Slot photo-sensors along a linear axis must detect its carriage at home and at both limits. Design the piece on the carriage that interrupts their beams. Heights are from the groove that the sensors are fixed to; distances out are from the side wall.

- The carriage's side face is flush with the wall and starts 24.5 mm up. It has two M3 threads, 20 mm apart along the travel, 34 mm up.
- Each sensor's slot is open at the top. It runs from 4.2 to 9.2 mm out and from 10 to 19 mm up.
- A limit trips 1 mm past the stroke, and must stay tripped until the carriage meets metal at 18 mm.
- The carriage runs at 450 mm/s, indoors.
- One per machine, 200 a year.

The blade's length along the travel comes from the limits. From 1 mm to 18 mm past the stroke the beam must stay broken for 17 mm; the blade is 20 mm long.

The carriage face is in line with the wall, but the slot's middle is 6.7 mm out. Two bends step the sheet out by 6 mm, so the 1 mm blade runs between 6 and 7 mm, with at least 1.8 mm free on either side. Its tip is 12 mm up, 2 mm above the slot's floor. The step passes 3 mm over the sensor's top.

Laser-cut and bent DC01 needs no tool of its own, which suits 200 a year. Zinc plating protects it. The upper part widens to 28 mm to take two 3.4 mm holes for the M3 screws.

CAD program (FreeCAD, mm):

```python
"""Wide flag."""

import FreeCAD as App
import Part
from FreeCAD import Vector

CLEARANCE = 3.4  # M3
t, width, holes, jog, tip, knee, screws, top = 1, 28, 20, 6, 12, 23, 34, 39
blade = 20


def outlined(points, across):
    """An upright face through the points; a third number rounds that square corner."""
    corners = [across * p[0] + Vector(0, 0, p[1]) for p in points]
    edges, ends = [], []
    for i, corner in enumerate(corners):
        radius = points[i][2] if len(points[i]) == 3 else 0
        back = (corners[i - 1] - corner).normalize() * radius
        ahead = (corners[(i + 1) % len(corners)] - corner).normalize() * radius
        start, end = corner + back, corner + ahead
        arc = None
        if radius:
            centre = corner + back + ahead
            middle = centre + (corner - centre).normalize() * radius
            arc = Part.Arc(start, middle, end).toShape()
        ends.append((start, end, arc))
    for i, (start, end, arc) in enumerate(ends):
        if arc:
            edges.append(arc)
        edges.append(Part.LineSegment(end, ends[(i + 1) % len(ends)][0]).toShape())
    return Part.Face(Part.Wire(edges))


def flag_outline():
    a, b = -blade / 2, blade / 2
    under = 2 * screws - top
    return [(a, tip, 1), (b, tip, 1), (b, under, 1), (width / 2, under, 2), (width / 2, top, 2),
            (-width / 2, top, 2), (-width / 2, under, 2), (a, under, 1)]


section = outlined([(0, top), (0, knee - t, 2 * t), (-jog, knee - t, t), (-jog, tip), (-jog - t, tip),
                    (-jog - t, knee, 2 * t), (-t, knee, t), (-t, top)], Vector(0, 1, 0))
section.translate(Vector(-50, 0, 0))
outline = outlined(flag_outline(), Vector(1, 0, 0))
outline.translate(Vector(0, -10, 0))

part = section.extrude(Vector(100, 0, 0)).common(outline.extrude(Vector(0, 20, 0)))
for s in (-1, 1):
    part = part.cut(Part.makeCylinder(CLEARANCE / 2, t + 2, Vector(s * holes / 2, -t - 1, screws), Vector(0, 1, 0)))

result = part
Part.show(result)
```
